- Keeps dust out of the gear room of a gripper's head. It carries no load. 300 a year.
- The head's dome wraps two parallel axes, 28.5 apart, at a radius of 22, with a flat top between them. It is 70 long and open in places where gear teeth pass.
- The axes lie 5.4 above the flange on which the dome stands.
- Jaw crossbars sweep round each axis at a radius of 25, from level to 1° past upright. Jaw arms run against the head's two ends.
- Along the foot of each long side lies a soft foam strip, 1.5 wide and 2 high, to be squeezed by about a third.
- Two M3 countersunk screws enter the flat top on its centre line, 12.5 to each side of the middle.
- It must come off for service.

Only 3 mm lies between the dome and the sweeping crossbars. Sheet 1.5 thick uses half of it and leaves the other half as clearance. I choose 5052-H32, which rolls well, cut flat by laser, bent over the dome's 22 mm radius at both sides and then anodised.

The sides stop 1.4 above the flange. The 2 mm foam is squeezed there by 30%, and the sheet's edge is as wide as the strip.

The cover is 69.4 long on a 70 mm head, so its ends stay 0.3 back from the moving jaw arms.

Two countersunk holes in the flat top take the screws. The sheet is too thin to sink the heads fully. They stand 0.35 proud on the centre line, which the crossbars never reach.

The model, in CadQuery:

```python
"""Cover, in place on the head: z = 0 is the underside of the head's flange, FLANGE_T below the face on which the dome stands."""

import cadquery as cq

HEIGHT = 58
SHAFT_X, SHAFT_Z = 14.25, 71
FLANGE_T = 7.6
DOME_R = 22
AXLE_H = SHAFT_Z - HEIGHT
COVER_T, COVER_W, COVER_GAP, COVER_SCREW_Y = 1.5, 69.4, 1.4, 12.5
COVER_HOLE, COVER_SINK_D = 3.5, 5.6
COVER_SCREWS = [(0, side * COVER_SCREW_Y) for side in (-1, 1)]


def dome(radius, foot):
    """The block that wraps both shafts at that radius and runs down to the height foot."""
    return (
        cq.Workplane("XY", origin=(0, 0, foot))
        .box(2 * (SHAFT_X + radius), COVER_W, AXLE_H + radius - foot, centered=(True, True, False))
        .edges("|Y and >Z")
        .fillet(radius)
    )


outside, inside = dome(DOME_R + COVER_T, FLANGE_T + COVER_GAP), dome(DOME_R, 0)
cover = (
    outside.cut(inside)
    .faces(">Z")
    .workplane(origin=(0, 0, 0))
    .pushPoints(COVER_SCREWS)
    .cskHole(COVER_HOLE, COVER_SINK_D, 90)
)

result = cover
```
